Design the screw that locks the door of an outdoor switch. It is turned by bare fingers, or by a 5 mm hexagon key when stiff, and must never fall from the pole.

It points upward. Its head bears on a door lug 2.4 mm thick and 14 wide, open at one side, and clamps that against a plastic boss. The boss holds an M6 threaded insert 10 mm long, flush with its lower face, and is 11.8 mm long in all. Above the boss there is free room. To open, the door needs the head to go down by 11 mm, with the screw still held in the boss. Below the lug there are 8 mm to the case's lower edge, and the head should stay inside that when shut. Rain, frost and ten years without care; 20,000 a year.

Ten years in the rain without care points to stainless steel 304. The head is upset cold, the thread is rolled, and only the clip's groove is turned. The head's rim is smooth, so its hold for wet fingers is to be tested.

The head is 14 mm across, as wide as the lug, and 6 mm high, so it stays 2 mm inside the case's edge. Its hexagon socket is 5 mm across flats and 3.5 deep.

A clip above the boss keeps the screw captive. When shut, the boss's top is 2.4 + 11.8 = 14.2 mm from the head's underside. Adding the 11 mm of travel puts the groove at 25.2 mm. After eleven turns of 1 mm pitch the clip lands on the boss. The groove is 4 mm in diameter and 0.75 wide, for a standard E-clip, and the shank ends at 28 mm, which leaves 2 mm of metal beyond it.

The part in CadQuery (millimetres):

```python
"""Thumb screw, drawn head up, the other way up than it sits in the switch. z = 0 is the head's face that bears on the lug."""

import cadquery as cq

LOCK_D = 6
LOCK_TOP = 26
LOCK_TURNS = 11
COMB_Z = (11.8, 14.2)
HEAD_D, HEAD_HIGH, HEAD_SOCKET, SOCKET_DEEP = 14, 6, 5, 3.5
CLIP_AT = LOCK_TOP + LOCK_TURNS - COMB_Z[0]  # from the head to the clip that keeps the screw captive
CLIP_GROOVE, CLIP_WIDE, LOCK_LONG = 4, 0.75, 28

head = (
    cq.Workplane("XY")
    .circle(HEAD_D / 2)
    .extrude(HEAD_HIGH)
    .faces(">Z")
    .edges()
    .chamfer(0.5)
)
shank = cq.Workplane("XY").circle(LOCK_D / 2).extrude(-LOCK_LONG)
socket = (
    cq.Workplane("XY")
    .workplane(offset=HEAD_HIGH)
    .polygon(6, HEAD_SOCKET, circumscribed=True)
    .extrude(-SOCKET_DEEP)
    .rotate((0, 0, 0), (0, 0, 1), 30)
)
groove = (
    cq.Workplane("XY")
    .workplane(offset=-CLIP_AT)
    .circle(LOCK_D)
    .circle(CLIP_GROOVE / 2)
    .extrude(-CLIP_WIDE)
)

result = head.union(shank).cut(socket).cut(groove)
```
